A robot's upper arm has two side plates, 130 mm high, with their inner faces 113 mm apart. Design the piece that joins them along the top, and again along the bottom; 200 a year, used outdoors. Distances run from the shoulder axis. The plates end at 495 and have holes for M5 at 55, 225, 395 and 480, 12 mm in from the edge. A 54 mm flange sits round the shoulder. An inner arm slides between the plates, 23 mm in from their edges. A 14 mm rod crosses at 96, its centre 15 mm in. On top, a 6 mm pin with a 10 mm head underneath travels along the centreline from 78 to 228, and must be removable. Two M4 cable clips sit on top at 55 and 160, 26 and 42 mm right of centre, seen from the shoulder. The arm bends with 160 N m.

Joining two plates and taking screws from the side calls for a channel. I bend it from 2 mm 5052, 113 wide with 20 mm flanges, which stay 3 mm clear of the inner arm. Clinch nuts in the flanges take the M5 screws, since nobody can hold a nut inside. It runs from 35, beyond the shoulder's flange, to the plates' end at 495.

Stress is low. If top and bottom carried all the bending, 160 / 0.13 = 1.2 kN over 193 mm² at the narrowest place would be 6 MPa.

The crossing rod would cut through both flanges, so they are notched from 86 to 106. The pin runs in a slot 6.6 wide that ends in an 11 mm hole at 243. That lies 15 mm beyond the pin's travel, so the head comes out only when the pin is pushed there on purpose.

Top and bottom use the same piece; underneath, the slot drains the arm. It is powder coated.

The model, in FreeCAD:

```python
"""Outer arm web."""

import math
import FreeCAD as App
import Part
from FreeCAD import Vector

X = Vector(1, 0, 0)
Z = Vector(0, 0, 1)
CLINCH_HOLE = {4: 5.4, 5: 6.4, 6: 8.7}
TELESCOPE_RANGE = [-120, 30]
INNER_X = 38.5
INNER_T = 4
SLIDE_T = 14
OUTER_X = INNER_X + INNER_T + SLIDE_T
OUTER_U = (-50, 495)
WEB_T, WEB_FLANGE, WEB_SCREW = 2, 20, 12
OUTER_SCREWS = (55, 225, 395, 480)
OUTER_WEB_START = 35
LIFT_PIN = (96, 50)
SHOE_PIN_U, KEYHOLE_U = 198, 243  # the headed pin with the telescope at 0, and the hole that lets its head out
OUTER_CLIPS = [(26, 55), (42, 160)]


def drill(shape, points, d, axis):
    """Holes right through along an axis."""
    return shape.cut([Part.makeCylinder(d / 2, 2000, p - axis * 1000, axis) for p in points])


def fillet_bends(shape, x, z, r):
    """Round the two long edges at -x and x, at the height z."""
    edges = [
        e for e in shape.Edges
        if abs(abs(e.CenterOfMass.x) - x) < 1e-4 and abs(e.CenterOfMass.z - z) < 1e-4 and e.BoundBox.YLength > 1
    ]
    return shape.makeFillet(r, edges)


def arm_web(half, start, end, places, size):
    """A bent channel between two side plates: its back lies on z = 0, its length along y."""
    length = end - start
    inside = half - WEB_T
    shape = Part.makeBox(2 * half, length, WEB_FLANGE, Vector(-half, start, -WEB_FLANGE))
    shape = shape.cut(Part.makeBox(2 * inside, length + 2, WEB_FLANGE, Vector(-inside, start - 1, -WEB_FLANGE - WEB_T)))
    shape = fillet_bends(shape, half, 0, 2 * WEB_T)
    shape = fillet_bends(shape, inside, -WEB_T, WEB_T)
    return drill(shape, [Vector(0, u, -WEB_SCREW) for u in places], CLINCH_HOLE[size], X)


def cut_flanges(shape, half, start, end):
    width = 2.5 * WEB_T
    return shape.cut([
        Part.makeBox(width, end - start, WEB_FLANGE, Vector(x, start, -WEB_FLANGE))
        for x in (-half, half - width)
    ])


def keyhole(start, end, width, r):
    """A slot along y from the centre start, with a round hole of radius r at end."""
    w = width / 2
    y = end - math.sqrt(r**2 - w**2)
    edges = [
        Part.Arc(Vector(-w, start, 0), Vector(0, start - w, 0), Vector(w, start, 0)).toShape(),
        Part.LineSegment(Vector(w, start, 0), Vector(w, y, 0)).toShape(),
        Part.Arc(Vector(w, y, 0), Vector(0, end + r, 0), Vector(-w, y, 0)).toShape(),
        Part.LineSegment(Vector(-w, y, 0), Vector(-w, start, 0)).toShape(),
    ]
    return Part.Face(Part.Wire(edges))


web = arm_web(OUTER_X, OUTER_WEB_START, OUTER_U[1], OUTER_SCREWS, 5)
web = cut_flanges(web, OUTER_X, LIFT_PIN[0] - 10, LIFT_PIN[0] + 10)  # for the cross rod; a drain in the lower web
start = SHOE_PIN_U + TELESCOPE_RANGE[0] - 4
web = web.cut(keyhole(start, KEYHOLE_U, 6.6, 5.5).extrude(Vector(0, 0, -WEB_T)))
web = drill(web, [Vector(x, y, 0) for x, y in OUTER_CLIPS], CLINCH_HOLE[4], Z)

result = web
Part.show(result)
```
